This part carries the electronics in an ROV's hull, a tube of 95 mm bore. Positions are x to the side and y aft, from amidships.
- Two bulkheads, 3 mm thick, have their inner faces at y = -128 and 79. Each has a slot 30.4 x 2.4 mm, 7 mm below the hull's axis.
- Power board above: M3 at x = ±28, y = -58, 14 and 62.
- Control board above, with a compass, and two modules below: M3 at x = ±18, y = -118 and -82.
- Four speed controllers below, 14 x 34 mm, centred at x = ±15, y = 30 and -40, with M3 ears 10.5 mm to either side. They get hot, and there is no fan.
- Their supply leads, 3 mm thick, rise to the power board at x = ±15, y = 1 and -69.
- Other 3 mm leads lie along the hull's wall, centred 40 mm to each side.
- 100 a year.

The controllers' heat decides the material. A 2 mm aluminium sheet spreads it over the whole tray, and it isn't magnetic, so the compass can sit above it. The part is flat, and a laser cuts it in one go.

The sheet is 70 mm wide, which keeps its edges 3.5 mm from the leads along the wall. It is 206.8 mm long, 0.1 mm short of each bulkhead.

At each end a tongue 30 mm wide enters the bulkhead's slot by 2 mm of its 3 mm. The tongues carry the tray without screws and don't stand out on the far side.

Eighteen holes of 3.4 mm take the M3 screws of boards, modules and controllers. Four slots, 12 x 11 mm with 3 mm corners, let the supply leads rise to the power board with room to bend.

CAD program (OpenSCAD, mm):

```openscad
// Tray. Spreads the speed controllers' heat; its tongues sit in the bulkheads. z = 0 is its underside, 8 mm below the hull's axis.

$fn = 96;

HULL_END = 153;  // from the middle
SEAT_FLANGE_T = 5;
DOME_FACE = HULL_END + SEAT_FLANGE_T;
SEAT_L = 27;
BULKHEAD_T = 3;
TRAY_Y = SEAT_L + BULKHEAD_T - DOME_FACE;  // its front edge
TRAY_L = 207;
TRAY_W = 70;
TRAY_T = 2;
TONGUE_W = 30;
TRAY_SLOT = [12, 11];
POWER_Y = 6;
POWER_HOLES = [for (x = [-28, 28], y = [-58, 14, 62]) [x, y - POWER_Y]];
CONTROL_Y = -100;
STACK_PITCH = 36;
STACK_HOLES = [for (sx = [1, -1], sy = [1, -1]) [sx, sy] * STACK_PITCH / 2];
ESC_X = 15;
ESC_Y = [30, -40];
ESC_L = 34;
ESC_EAR_X = 10.5;
ESC_FEED_Y = [for (y = ESC_Y) y - ESC_L / 2 - 12];  // where their supply leads rise to the power board
ESC_SPOTS = [for (y = ESC_Y, side = [1, -1]) [side * ESC_X, y]];
ESC_EARS = [[ESC_EAR_X, 0], [-ESC_EAR_X, 0]];
TRAY_HOLES = concat(
    [for (p = POWER_HOLES) [0, POWER_Y] + p],
    [for (p = STACK_HOLES) [0, CONTROL_Y] + p],
    [for (p = ESC_SPOTS, ear = ESC_EARS) p + ear]
);

module rounded_rectangle(size, r) {
    offset(r = r)
        square([size[0] - 2 * r, size[1] - 2 * r], center = true);
}

module tray() {
    linear_extrude(height = TRAY_T)
        difference() {
            translate([0, TRAY_Y + TRAY_L / 2]) {
                square([TRAY_W, TRAY_L - 0.2], center = true);
                rounded_rectangle([TONGUE_W, TRAY_L + 2 * BULKHEAD_T - 2], 1);
            }
            for (side = [1, -1], y = ESC_FEED_Y)
                translate([side * ESC_X, y + 2])
                    rounded_rectangle(TRAY_SLOT, 3);
            for (p = TRAY_HOLES)
                translate(p)
                    circle(r = 1.7);
        }
}

tray();
```
